Two blocks of twelve lithium cells stand end to end in a drone's battery, and bare metal straps face each other across the gap. Design what keeps them apart. A short here would start a fire.

Datum: the middle of the block's end. The cell holders are 79.8 x 60.2 mm with 10.5 mm corners. Four posts on each, 3 mm across, 35.4 mm to either side and 9.8 mm above and below the middle, stand 1.8 mm high, while the straps are only 0.3 mm high. The posts of both blocks press on your piece from either side. Up to 16.8 V lies between facing straps.

Along the top, two copper bars must touch each other to pass the pack's current. They begin 24.1 mm above the middle and stand 2.2 mm off the block's end. Leads up to 5.2 mm thick pass through 6 mm ways at 0 and 19.6 mm to either side, 9.8 mm above and below the middle. The straps keep at least 4.5 mm from the middle of each way.

The cells get warm at full power, and the aircraft vibrates. One per pack, 250 a year.

Flame resistance comes first, so the sheet is polycarbonate of V0 grade. It is milled from sheet, which needs no die at 250 a year. A laser would char polycarbonate and leave soot on the edges, and soot conducts.

For 16.8 V any film would do electrically. The 0.8 mm is for stiffness: the sheet rests on four posts a side, up to 71 mm apart, and must not sag or chafe through. It can't be thicker: each bar stands 0.4 mm higher than the posts, so the bars meet when the post tops are 0.8 mm apart, and a thicker sheet would hold them off each other. Each strap lies 1.5 mm below the post tops, so there is air on both sides of the sheet as well.

Its outline follows the cell holders, so it covers the facing straps wherever their voltages differ, and needs no alignment marks. The top is cut straight across 23.9 mm above the middle. That is 0.2 mm short of the copper bars, which can then meet with nothing between them.

Six 6 mm holes match the ways for the leads. The sheet is glued to one block before the other is offered up, so it can't slip while the bars are screwed together.

The part in OpenSCAD (millimetres):

```openscad
// Insulator. x and y start at the middle of the block's end, with y up; the face at z = 0 lies on a block's post tops, 1.8 mm off its end.

$fn = 96;

PLAY = 0.2;
GLUE = 0.1;
CELL_PITCH = 19.6;
HOLDER_RIM = 10.5;
STRAP_WIDTH = 9;
INSULATOR = 0.8;
PACK_SIDE = 1.5 * CELL_PITCH + HOLDER_RIM + GLUE;

LEAD_WAYS = [for (side = [1, -1, 0], row = [1, -1]) [side * CELL_PITCH, row * CELL_PITCH / 2]];  // leads pass between the cells

module pack_outline() {
    offset(r = HOLDER_RIM)
        square([3 * CELL_PITCH, 2 * CELL_PITCH], center = true);
}

// Lies between the posts of both blocks and covers the straps whose voltages differ; it ends just below the copper bars.
module insulator_outline() {
    difference() {
        pack_outline();
        translate([-2 * PACK_SIDE, CELL_PITCH + STRAP_WIDTH / 2 - PLAY])
            square([4 * PACK_SIDE, CELL_PITCH]);
        for (way = LEAD_WAYS)
            translate(way)
                circle(r = 3);
    }
}

linear_extrude(height = INSULATOR)
    insulator_outline();
```
